This cover closes the left flank of an indoor cleaning robot and takes knocks from trolleys; 2,000 are needed a year. Measure x rearward from the machine's datum, y outward from its centre plane and z up from the floor. The body is 254 mm to a side at z 225, where it runs from x -265 to 269, and 220 at z 688, where it runs from x -202 to 244. Front and rear panels meet the cover at y 106, and their lower edges and its own lie at z 207. A sloping trim 7 mm high, centred at z 518 in front and about 600 at the rear, lies above it; the trim's tabs at x -110, 20 and 140 sit 16.5 mm inside the skin, each with a 3.5 mm screw 15 mm below the trim's centre. Steel tabs at z 217, with their outer face at y 228, offer an M3 nut at x -100 and a 4.8 mm hole at x 110. Two sensor sleeves 21.5 mm across pass square through the skin, 26 mm apart about x -205, z 256. A brand disc about 90 mm across belongs on the flank.

A large curved skin with built-in mounts suits injection moulding, in ABS that takes paint and knocks. The wall is 3 mm. The mould opens sideways: at both panel seams the skin still turns away from that pull, so the cover can wrap round the corners without a slide.

Three 7 mm bosses with 2.8 mm pilot holes reach in to the trim's tabs. At the hem, a tube runs in to the steel tab and sinks the M3 screw's head, which bears on 2.5 mm of plastic. A 4.4 mm peg enters the 4.8 mm hole and locates the other end without a second screw.

The brand disc stands 3 mm proud and is hollowed behind, which keeps the wall even and avoids a sink mark. The sensor holes are 22 mm, for 21.5 mm sleeves. They lie square to the skin and so well off the pull; I drill them after moulding.

The model, in CadQuery:

```python
"""Left shell. It is drawn as the right-hand cover, at positive y, and mirrored at the end: in the result, outward is -y."""

import math
import cadquery as cq

WALL = 3
SEAM = 0.5  # each cover stands back this far from a seam
DRAFT = 1
HEM_Z, WAIST_Z, RIM_Z = 207, 225, 688  # lower edge, widest line and rim of the covers
HEM_IN = 7
WAIST_PLAN = [(-265, 0), (-257, 105), (-242, 170), (-212, 219), (-162, 246), (-90, 254), (10, 254), (105, 246), (182, 232), (234, 201), (259, 135), (269, 0)]
RIM_PLAN = [(-202, 0), (-196, 101), (-183, 154), (-157, 193), (-119, 213), (-62, 220), (10, 220), (100, 214), (172, 204), (216, 178), (237, 118), (244, 0)]
PANEL_Y = 106  # seam between the panels and the side covers
TRIM_LINE = [(-280, 517), (-225, 518), (-185, 522), (-113, 535), (21, 564), (157, 589), (290, 602)]  # (x, z)
TRIM_H = 7
TRIM_GAP = 0.3
TRIM_TABS_X = (-110, 20, 140)
TAB_PITCH = 30
TAB_IN = 16.5
EMBLEM_X, EMBLEM_Z, EMBLEM_D, EMBLEM_H, EMBLEM_BEVEL = 41, 444, 88, 3, 6
HEM_SCREW_Z = 217
HEM_SCREW_X = -100
HEM_PEG_X = 110
BOSS_D = 7
PILOT_D = 2.8
SONAR_X = -205
SONAR_Z = 256
SONAR_PITCH = 26
SLEEVE_D = 21.5
CEILING_Y = 228
SIDES = (-1, 1)
Y = cq.Vector(0, 1, 0)


def peg(start, way, d, length, taper=0):
    """A cylinder, or a cone that widens by taper degrees a side."""
    if taper:
        return cq.Solid.makeCone(d / 2, d / 2 + length * math.tan(math.radians(taper)), length, cq.Vector(start), way)
    return cq.Solid.makeCylinder(d / 2, length, cq.Vector(start), way)


def inset(plan, by):
    """A half plan moved inward."""
    ends = [(plan[1][0], -plan[1][1])], [(plan[-2][0], -plan[-2][1])]
    moved = []
    for p, q, r in zip(plan, ends[0] + plan[:-1], plan[1:] + ends[1]):
        here, before, after = cq.Vector(*p), cq.Vector(*q), cq.Vector(*r)
        a, b = here - before, after - here
        way = (a.normalized() * b.Length + b.normalized() * a.Length).normalized()
        moved.append((p[0] + by * way.y, p[1] - by * way.x))
    return moved


def half_ring(points, side=1):
    """A smooth curve through the points, spaced as in the waist plan so that the curves loft point to point."""
    steps = [0.0]
    for a, b in zip(WAIST_PLAN, WAIST_PLAN[1:]):
        steps.append(steps[-1] + math.dist(a, b))
    return cq.Edge.makeSpline(
        [cq.Vector(x, side * y, z) for x, y, z in points],
        tangents=[Y * side, Y * -side],
        parameters=steps,
        scale=False,
    )


def ring(points):
    return cq.Wire.assembleEdges([half_ring(points, s) for s in SIDES])


def crossing(edge, x):
    """Where a curve that runs toward +x passes x, from 0 to 1."""
    low, high = 0, 1
    for _ in range(24):
        middle = (low + high) / 2
        low, high = (middle, high) if edge.positionAt(middle).x < x else (low, middle)
    return low


def cover_plan(z, by=0):
    """The covers' half plan at height z, by inside their outer face."""
    share = (max(z, WAIST_Z) - WAIST_Z) / (RIM_Z - WAIST_Z)
    plan = [(a[0] + share * (b[0] - a[0]), a[1] + share * (b[1] - a[1])) for a, b in zip(WAIST_PLAN, RIM_PLAN)]
    return [(x, y, z) for x, y in inset(plan, by + HEM_IN * max(WAIST_Z - z, 0) / (WAIST_Z - HEM_Z))]


def cover_body(by=0):
    """All that lies within the covers, by inside their outer face."""
    return cq.Solid.makeLoft([ring(cover_plan(z, by)) for z in (HEM_Z - 3 - by / 2, WAIST_Z, RIM_Z + 8 + by / 2)], True)


def skin(x, z):
    """The plane that touches the right-hand cover at (x, z); its z points outward and its x is level."""
    edge, above = (half_ring(cover_plan(h)) for h in (z, z + 1))
    at = crossing(edge, x)
    point, way = edge.positionAt(at), edge.tangentAt(at)
    return cq.Plane(origin=point, xDir=way, normal=(above.positionAt(crossing(above, x)) - point).cross(way))


def trim_z(x):
    line = cq.Edge.makeSpline([cq.Vector(*p) for p in TRIM_LINE])
    return line.positionAt(crossing(line, x)).y


def below_trim(high):
    """The side view's field from the hem to a height above the trim line."""
    return (
        cq.Workplane("XZ", origin=(0, PANEL_Y + SEAM, 0))
        .spline([(x, t + high) for x, t in TRIM_LINE])
        .lineTo(TRIM_LINE[-1][0], HEM_Z)
        .lineTo(TRIM_LINE[0][0], HEM_Z)
        .close()
        .extrude(-(300 - PANEL_Y - SEAM))
    )


def tab_seat(x):
    return round(skin(x, round(trim_z(x))).origin.y - TAB_IN)


def pilot(mouth, way, depth, d=PILOT_D):
    """The cored hole for a thread-forming screw."""
    return peg(mouth, way, d + 0.1, depth, -0.5)


def emblem(by):
    """The raised disc on the side shell, by inside its outer face."""
    plane = skin(EMBLEM_X, EMBLEM_Z)
    slope = EMBLEM_BEVEL / EMBLEM_H
    return cq.Solid.makeCone(
        EMBLEM_D / 2 + 3 * slope - by / 4,
        EMBLEM_D / 2 - EMBLEM_BEVEL - by / 4,
        EMBLEM_H + 3,
        plane.toWorldCoords((0, 0, -3 - by)),
        plane.zDir,
    )


core = cover_body(1.5)

shell = (
    cq.Workplane(obj=cover_body())
    .cut(cq.Workplane(obj=cover_body(WALL)))
    .intersect(below_trim(-TRIM_H / 2 - TRIM_GAP))
    .union(cq.Workplane(obj=emblem(0)).cut(cq.Workplane(obj=core)))
    .cut(cq.Workplane(obj=emblem(WALL)))
)

# bosses for the trim's tabs, below the trim
tab_seats = [(x, tab_seat(x), trim_z(x) - TAB_PITCH / 2) for x in TRIM_TABS_X]
for p in tab_seats:
    shell = shell.union(cq.Workplane(obj=peg(p, Y, BOSS_D, 25, 0.5)).intersect(cq.Workplane(obj=core)))

# the tube of a screw in the hem, from its seat on the steel tab outward
hem_seat = cq.Vector(HEM_SCREW_X, CEILING_Y, HEM_SCREW_Z)
shell = shell.union(cq.Workplane(obj=peg(hem_seat, Y, 10, 30, DRAFT)).intersect(cq.Workplane(obj=core)))

# locating peg
locator = peg((HEM_PEG_X, CEILING_Y - 5, HEM_SCREW_Z), Y, 4.4, 25, 0.5)
shell = shell.union(cq.Workplane(obj=locator).intersect(cq.Workplane(obj=core)))

# pilot holes, the sunk hole of the hem screw and the sonar holes
holes = [pilot(p, Y, 12) for p in tab_seats]
holes += [peg(hem_seat + Y * 2.5, Y, 6.4, 30, 0.5), peg(hem_seat, Y, 3.4, 3)]
sonar = skin(SONAR_X, SONAR_Z)
holes += [peg(sonar.toWorldCoords((s * SONAR_PITCH / 2, 0, -10)), sonar.zDir, SLEEVE_D + 0.5, 15) for s in SIDES]
for hole in holes:
    shell = shell.cut(cq.Workplane(obj=hole))

result = shell.mirror("XZ")
```
